Rear end piece of a servo motor: it carries the rear bearing and the resolver. Datum is the body's rear face, plus is rearward.

- Body: bore 115 mm, M5 threads on a 126 circle at 45°, 4 mm dowel on that circle at 55°.
- Bearing 20 × 47 × 14 from −11 to +3, then a wave washer 2.2 high. The outer ring slides. 208 N radial, 90 N axial.
- Winding leads fill a ring 57 to 86 across, up to −1.5.
- Resolver 37 across, front at 13; clamps bear on its step at 23, M3 screws on a 43.4 circle at 30°, 150° and 270°.
- Feedback housing: foot at 7, bore 84, M4 screws on a 98 circle at 34°, 146°, 214° and 326°, 3 mm dowel at 304°.
- Snap-in socket 7 × 26 for a 2 mm panel, at radius 32.5, 210°. Earth lug, M4.

Joints keep out water jets. 1,000 yearly.

Bearing and resolver need a common axis, and two spigots must centre on it. The piece is sawn from square 6061-T6 bar, turned on both sides and milled.

The plate is 7 mm thick. Low M5 heads sink 3.7 mm into it, so they lie below its face, just outside the housing's foot. Each spigot has an O-ring groove.

The bearing boss is 56 mm across, which leaves about 4.5 mm of wall round the ring and clears the leads. The bore is 47.02 mm, so the ring can slide, and its floor at 5.2 mm backs the washer. Between 56.6 and 86 mm the front is cut back to the datum, since a solid spigot would crush the leads.

The resolver sits in a 37.04 mm bore. Its boss ends 0.4 mm below the step, so the clamps always press on the resolver. Behind the socket a pocket thins the 13 mm deck to a 2 mm web. The earth screw has its own blind thread on the deck.

The part in CadQuery (millimetres):

```python
"""Rear shield.

z = 0 is the body's rear face, and z runs rearward.
Names that end in _AT are distances behind the motor's mounting face, which lies at z = -169.
"""

import math
import cadquery as cq

EDGE = 0.3  # break on outside edges
LEAD = 0.5  # lead-in of bores and spigots
CORNERS = (45, 135, 225, 315)
PITCH = {2.5: 0.45, 3: 0.5, 4: 0.7, 5: 0.8, 8: 1.25}
CLEAR = {4: 4.5, 5: 5.5}
REAM_STOCK = (0.2, 0.6)  # a reamed hole is drilled so much smaller, and so much deeper
SPIGOT_PLAY = 0.08
SPIGOT_L = 6.5
CORD_DEPTH, CORD_WIDE, CORD_LAND = 1.5, 2.7, 1.3  # groove for an O-ring of 2 mm cord: depth, width, and the land at its root
FLANGE_T = 11
SEAT_PLAY = 0.02  # H7 bearing seats
TIE_CIRCLE = 126
DOWEL = 4
DOWEL_ANGLE = 55
DOWEL_SLIP = 0.1
DOWEL_ROOM = 4
BODY_W, BODY_D, BODY_L = 122, 153, 158
REAR_BORE = 115
SHIELD_T = 7
SHIELD_CBORE = (9.5, 3.7)
REAR_BEARING = (20, 47, 14)  # 6204
REAR_BEARING_AT = 158
WAVE_HIGH = 2.2
BOSS_D, BOSS_L = 56, 11.5
WIRE_ROOM = (56.6, 86)  # the ring in which the coil links and leads lie
BOX_SPIGOT_D, BOX_SPIGOT_L = 84, 6
TAIL_BORE = 33
RESOLVER_BOSS_D = 52
CLEAT_CIRCLE, CLEAT_ANGLES, CLEAT_TAP = 43.4, (30, 150, 270), (3, 7, 9)
HEEL_H = 0.4
SOCKET_R, SOCKET_ANGLE = 32.5, 210  # where the stator's socket stands
PANEL_T, WINDOW_PLAY = 2, 0.2  # the web that it snaps into
SOCKET_POCKET = (8, 32, 3.5)  # behind that web: width, length, corner
EARTH_R, EARTH_ANGLE, EARTH_TAP = 32.5, 300, (4, 7.5, 9.7)
LID_CIRCLE = 98
BOX_SCREW_ANGLES = (34, 146, 214, 326)
BOX_TAP = (4, 8.7, 10.8)
BOX_DOWEL = 3
BOX_DOWEL_DEEP = 5
BOX_DOWEL_ANGLE = 304
RESOLVER_AT = 182
RESOLVER_D = 37
RESOLVER_STEP_L = 10
SOCKET_W = 7
SOCKET_L = 26
SOCKET_CORNER = 1.5
SHIELD_AT = FLANGE_T + BODY_L
DECK = SHIELD_T + BOX_SPIGOT_L  # the shield's face inside the feedback housing
WAVE_AT = REAR_BEARING_AT + REAR_BEARING[2]
CLEAT_AT = RESOLVER_AT + RESOLVER_STEP_L


def polar(radius, angle):
    return radius * math.cos(math.radians(angle)), radius * math.sin(math.radians(angle))


def on_circle(diameter, angles):
    return [polar(diameter / 2, a) for a in angles]


def outline(width, diameter, thickness):
    """A square plate whose corners lie on a circle."""
    disc = cq.Workplane("XY").circle(diameter / 2).extrude(thickness)
    return cq.Workplane("XY").rect(width, width).extrude(thickness).intersect(disc)


def turned(points):
    """A turned piece, from the (diameter, z) of its half section."""
    return (
        cq.Workplane("XZ")
        .polyline([(d / 2, z) for d, z in points])
        .close()
        .revolve(360, (0, 0, 0), (0, 1, 0))
    )


def tapped(body, face, points, size):
    """The body, drilled and tapped from a work plane down."""
    d, thread, drilled = size
    return (
        body.copyWorkplane(face)
        .pushPoints(points).hole(d, thread)
        .pushPoints(points).hole(d - PITCH[d], drilled)
    )


def reamed(body, face, points, d, depth):
    """The body, drilled and reamed from a work plane down."""
    return (
        body.copyWorkplane(face)
        .pushPoints(points).hole(d, depth)
        .pushPoints(points).hole(d - REAM_STOCK[0], depth + REAM_STOCK[1])
    )


def facing_rear(z):
    """A work plane at z that looks rearward."""
    return cq.Workplane("XY", origin=(0, 0, z))


def facing_front(z):
    """A work plane at z that looks toward the shaft end, with x as it is and y turned over."""
    return cq.Workplane(cq.Plane(origin=(0, 0, z), xDir=(1, 0, 0), normal=(0, 0, -1)))


def spigot(bore, root, length):
    """Section of a spigot with O-ring groove and lead-in, from its root to its tip."""
    way, d, floor = math.copysign(1, length), bore - SPIGOT_PLAY, bore - 2 * CORD_DEPTH
    near, far = root + way * CORD_LAND, root + way * (CORD_LAND + CORD_WIDE)
    return [(d, root), (d, near), (floor, near), (floor, far), (d, far), (d, root + length - way * LEAD), (d - 2 * LEAD, root + length)]


REAR_SEAT_D = REAR_BEARING[1] + SEAT_PLAY
RESOLVER_SEAT_D = RESOLVER_D + 2 * SEAT_PLAY
SOCKET_WINDOW = (SOCKET_W + 2 * WINDOW_PLAY, SOCKET_L + 2 * WINDOW_PLAY, SOCKET_CORNER + WINDOW_PLAY)
RESOLVER_BOSS_TOP = CLEAT_AT - HEEL_H - SHIELD_AT
RESOLVER_BOSS = [(RESOLVER_BOSS_D - 2 * LEAD, RESOLVER_BOSS_TOP), (RESOLVER_BOSS_D, RESOLVER_BOSS_TOP - LEAD), (RESOLVER_BOSS_D, DECK)]
BEARING_BOSS = [(BOSS_D - 2 * LEAD, -BOSS_L), (BOSS_D, LEAD - BOSS_L), (BOSS_D, -SPIGOT_L)]
SHIELD_REAR_BORE = [  # from the resolver boss in to the tail's bore
    (RESOLVER_SEAT_D + 2 * EDGE, RESOLVER_BOSS_TOP), (RESOLVER_SEAT_D, RESOLVER_BOSS_TOP - EDGE),
    (RESOLVER_SEAT_D, RESOLVER_AT - SHIELD_AT), (TAIL_BORE, RESOLVER_AT - SHIELD_AT)]
SHIELD_FRONT_BORE = [  # from the bearing boss in to the tail's bore
    (REAR_SEAT_D + 2 * LEAD, -BOSS_L), (REAR_SEAT_D, LEAD - BOSS_L),
    (REAR_SEAT_D, WAVE_AT + WAVE_HIGH - SHIELD_AT), (TAIL_BORE, WAVE_AT + WAVE_HIGH - SHIELD_AT)]

shield = outline(BODY_W, BODY_D, SHIELD_T).faces("|Z").edges().chamfer(EDGE)
shield = shield.cut(cq.Workplane("XY").circle(BOSS_D / 2).extrude(SHIELD_T))
middle = [*spigot(BOX_SPIGOT_D, SHIELD_T, BOX_SPIGOT_L), *RESOLVER_BOSS[::-1], *SHIELD_REAR_BORE, *SHIELD_FRONT_BORE[::-1],
          *BEARING_BOSS, *spigot(REAR_BORE, 0, -SPIGOT_L)[::-1], (REAR_BORE - SPIGOT_PLAY, SHIELD_T)]
shield = shield.union(turned(middle))  # spigots, bosses and seats
shield = shield.cut(cq.Workplane("XY").circle(WIRE_ROOM[1] / 2).circle(WIRE_ROOM[0] / 2).extrude(-BOSS_L))

rear = facing_rear(SHIELD_T)
shield = (
    shield.copyWorkplane(rear)
    .pushPoints(on_circle(TIE_CIRCLE, CORNERS))
    .cboreHole(CLEAR[5], SHIELD_CBORE[0], SHIELD_CBORE[1])
)
shield = tapped(shield, rear, on_circle(LID_CIRCLE, BOX_SCREW_ANGLES), BOX_TAP)
shield = reamed(shield, rear, [polar(LID_CIRCLE / 2, BOX_DOWEL_ANGLE)], BOX_DOWEL, BOX_DOWEL_DEEP)

for (width, length, corner), start, depth in ((SOCKET_POCKET, 0, DECK - PANEL_T), (SOCKET_WINDOW, DECK - PANEL_T, PANEL_T)):
    shield = shield.cut(
        cq.Workplane("XY")
        .box(width, length, depth, centered=(True, True, False))
        .edges("|Z").fillet(corner)
        .translate((SOCKET_R, 0, start))
        .rotate((0, 0, 0), (0, 0, 1), SOCKET_ANGLE)
    )

shield = tapped(shield, facing_rear(DECK), [polar(EARTH_R, EARTH_ANGLE)], EARTH_TAP)
shield = tapped(shield, facing_rear(RESOLVER_BOSS_TOP), on_circle(CLEAT_CIRCLE, CLEAT_ANGLES), CLEAT_TAP)
shield = reamed(shield, facing_front(0), [polar(TIE_CIRCLE / 2, -DOWEL_ANGLE)], DOWEL + DOWEL_SLIP, DOWEL_ROOM)

result = shield
```
